The cap closes the back of a mains charger above its power inlet and lets warm air out. Measure x back from the case's front edge, y from the centreline, z from the table, in mm.
- Outline: 88 wide at z 12, rear face x 147 there, top z 41; sides lean in 1°, rear 4°.
- Upper shell: edge at x 127, leaning 2° forward; its flange lies 2.2 inside the outline and reaches x 135.
- Lower shell: tongue 1 thick, up to z 13.5, 1.3 inside the outline; screw spigots end at z 25.6, (137.3, ±34), for 2.2 mm screws from below.
- Insulating sheet: top z 25.5, 79 wide, rear edge x 142.5, must be kept from lifting; the warm air comes up round its edges.
- Inlet: 22 wide, top z 17.9, groove x 143.6 to 147; shares the cord's pull.
- At least 130 mm² of air outlet; no straight wire may get past the sheet.
- Glossy; one side slide allowed; 100,000 a year.

Air has to leave where a wire may not enter, so the outlets and what lies behind them are settled together. Twelve slots of 9 x 1.5 mm give 156 mm². They sit high in the rear wall, the lowest edge 5.7 mm above the sheet. A baffle 0.75 mm thick at its free edge hangs from the roof at x 137.3, from side to side. A wire sloping down through a slot drops less than 5 mm before it meets the baffle.

The same baffle ties the two screw bosses together and ends 0.1 mm above the sheet, which keeps that down. Behind the baffle the air comes up past the rear edge and the sides of the sheet, through about 150 mm².

The cap is injection moulded in flame-retardant PC-ABS with 2 mm walls and a polished cavity. It is open to the front and below, so it draws straight, baffle included; the slide forms only the slots. Ribs beside the inlet notch end about 0.1 mm from the groove's inner face and share the cord's pull.

The top and back are glossy, and what stands on their 2 mm walls may be about 1 mm thick at its root before sink shows. So the baffle's 0.75 mm makes 1 mm at the roof, where 1.1 mm would make 1.33 mm. The boss walls, which hold the screws, are 1.6 mm thick there. A groove 0.6 mm deep therefore runs round each boss in the underside of the roof, and the screw hole goes equally deep: the joint is then nowhere thicker than the roof's own 2 mm, where without them it would be 2.3 mm. The ribs are 0.9 mm thick at their lower ends, from 11.3 to 12.2 mm either side of the centreline, which makes 1 mm just above the inlet, where 1.4 mm would make 1.5 mm; higher up they run out into the leaning wall. They bear on the inlet's inner flange over their whole thickness.

The part in FreeCAD (millimetres):

```python
"""Rear cap."""

from math import radians, tan

import FreeCAD as App
import Part
from FreeCAD import Vector

LENGTH, WIDTH, WALL, DRAFT, PLAY = 147, 88, 2, 1, 0.2
BASE = 1
SEAM = 12
TOP = 41
ROOF = TOP - WALL
END_LEAN = 4
SHOULDER_R, EDGE = 6, 0.6
CAP_X, CAP_LEAN, SEAM_GAP = 127, 2, 0.3
SKIRT_T = 1.1
TONGUE_H = 1.5
RIB_T = 0.9
REBATE_Z = SEAM + TONGUE_H + PLAY
VENT_W = 1.5
OUTLET_Z, OUTLET_L, OUTLET_PITCH, OUTLETS = 34, 9, (12, 4), (6, 2)  # level slots above the insulating sheet, facing a baffle
SCREEN_T = 0.75  # makes 1 at the roof, so that no sink shows on the glossy top
SHEET_T = 0.5
MAIN_Z = 5.9
PILOT_D = 1.8
PILOT_L = 8.5
CLEAR_D = 2.5
BOSS_D = 4.6
RELIEF_D, RELIEF = 6.6, 0.6  # groove in the roof round each boss, against sink; the screw hole goes as deep
CAP_SCREWS, TOWER_Z = [(137.3, -34), (137.3, 34)], 25
SPIGOT_Z = TOWER_Z + SHEET_T + PLAY / 2
INLET_W = 22
INLET_H = 12
INLET_FLANGE = 1.2
INLET_GROOVE = 3.4
CHEEK_X = LENGTH - INLET_GROOVE + PLAY / 2


def run(rise, angle):
    return rise * tan(radians(angle))


def block(x0, x1, width, z0, z1, flare, y=0):
    """A block that widens from z0, where it is full size, to z1."""
    sections = []
    for z, grow in ((z0, 0), (z1, run(abs(z1 - z0), flare))):
        xa, xb = x0 - grow, x1 + grow
        ya, yb = y - width / 2 - grow, y + width / 2 + grow
        sections.append(Part.makePolygon([
            Vector(xa, ya, z),
            Vector(xb, ya, z),
            Vector(xb, yb, z),
            Vector(xa, yb, z),
            Vector(xa, ya, z),
        ]))
    return Part.makeLoft(sections, True, True)


def post(at, d, z0, z1, draft=0.5):
    """A drafted round, d across at z0."""
    return Part.makeCone(d / 2, d / 2 - run(z1 - z0, draft), z1 - z0, Vector(*at, z0))


def screen(x, width, z0, z1):
    """A thin wall across the case, from its free edge at z0 to its root."""
    return block(x - SCREEN_T / 2, x + SCREEN_T / 2, width, z0, z1, 0.5)


def prism(points, direction):
    return Part.Face(Part.makePolygon(points + points[:1])).extrude(direction)


def case(inset=0):
    """The rear end of the case above the seam, as a solid."""
    front, rear, top = CAP_X + SEAM_GAP - inset, LENGTH - inset, TOP - inset
    half = WIDTH / 2 - inset
    half_top = half - run(TOP + 1 - SEAM, DRAFT)
    sides = prism([
        Vector(0, -half, SEAM),
        Vector(0, half, SEAM),
        Vector(0, half_top, TOP + 1),
        Vector(0, -half_top, TOP + 1),
    ], Vector(2 * LENGTH, 0, 0))
    body = prism([
        Vector(front, -WIDTH, SEAM),
        Vector(rear, -WIDTH, SEAM),
        Vector(rear - run(top - SEAM, END_LEAN), -WIDTH, top),
        Vector(front - run(top - SEAM, CAP_LEAN), -WIDTH, top),
    ], Vector(0, 2 * WIDTH, 0)).common(sides)
    shoulders = [
        e for e in body.Edges
        if e.BoundBox.ZMin > top - 0.01 and e.BoundBox.YLength < 0.01
    ]
    body = body.makeFillet(SHOULDER_R - inset, shoulders)
    end = max(body.Faces, key=lambda f: f.CenterOfMass.x)
    end_edges = [e for e in end.Edges if e.CenterOfMass.z > SEAM + 0.01]
    return body.makeFillet(EDGE, end_edges) if inset else body.makeChamfer(EDGE, end_edges)


def rebate():
    """Room for the tongue of the lower shell."""
    return block(SKIRT_T, LENGTH - SKIRT_T, WIDTH - 2 * SKIRT_T, SEAM, REBATE_Z, -DRAFT)


def inlet_notch(bottom, mouth):
    """Tray and cap each take half of the mains inlet."""
    return block(LENGTH - 2 * WALL, LENGTH + 1, INLET_W + 2 * PLAY, bottom, mouth, DRAFT)


def cheek(side, z0, z1):
    """A rib beside the notch, which fills the inlet's groove and takes the pull of the cord."""
    return block(CHEEK_X, LENGTH - WALL + PLAY, RIB_T, z0, z1, 0.5, side * (INLET_W / 2 + INLET_FLANGE - RIB_T / 2))


def outlets():
    """The air outlets in the rear wall."""
    s = (OUTLET_L - VENT_W) / 2
    sections = []
    for x, r in ((0, VENT_W / 2), (2 * WALL, VENT_W / 2 + run(2 * WALL, DRAFT))):
        a, b = Vector(x, -s, -r), Vector(x, s, -r)
        c, d = Vector(x, s, r), Vector(x, -s, r)
        sections.append(Part.Wire([
            Part.LineSegment(a, b).toShape(),
            Part.Arc(b, Vector(x, s + r, 0), c).toShape(),
            Part.LineSegment(c, d).toShape(),
            Part.Arc(d, Vector(x, -s - r, 0), a).toShape(),
        ]))
    slot = Part.makeLoft(sections, True, True)
    return Part.makeCompound([
        slot.translated(Vector(
            LENGTH - 2 * WALL,
            (i - (OUTLETS[0] - 1) / 2) * OUTLET_PITCH[0],
            OUTLET_Z + (j - (OUTLETS[1] - 1) / 2) * OUTLET_PITCH[1],
        ))
        for i in range(OUTLETS[0])
        for j in range(OUTLETS[1])
    ])


room = case(WALL)
for at in CAP_SCREWS:
    room = room.fuse(post(at, RELIEF_D, ROOF - 1, ROOF + RELIEF))
# a baffle from side to side stops a wire in the outlets, ties the bosses and keeps the insulating sheet down
room = room.cut(screen(CAP_SCREWS[0][0], WIDTH, SPIGOT_Z, TOP))
for side in (-1, 1):
    room = room.cut(cheek(side, REBATE_Z, ROOF))

cap = (
    case()
    .cut(room)
    .cut(rebate())
    .cut(inlet_notch(MAIN_Z + INLET_H + PLAY, BASE))
    .cut(outlets())
)
for at in CAP_SCREWS:
    cap = cap.fuse(post(at, BOSS_D, SPIGOT_Z, ROOF + 1, -0.5))
    # the hole in the screw boss is stepped, so that its core pin is stout
    cap = cap.cut(post(at, PILOT_D, SPIGOT_Z, ROOF + RELIEF)).cut(post(at, CLEAR_D, SPIGOT_Z, ROOF - PILOT_L))

result = cap.removeSplitter()
Part.show(result)
```
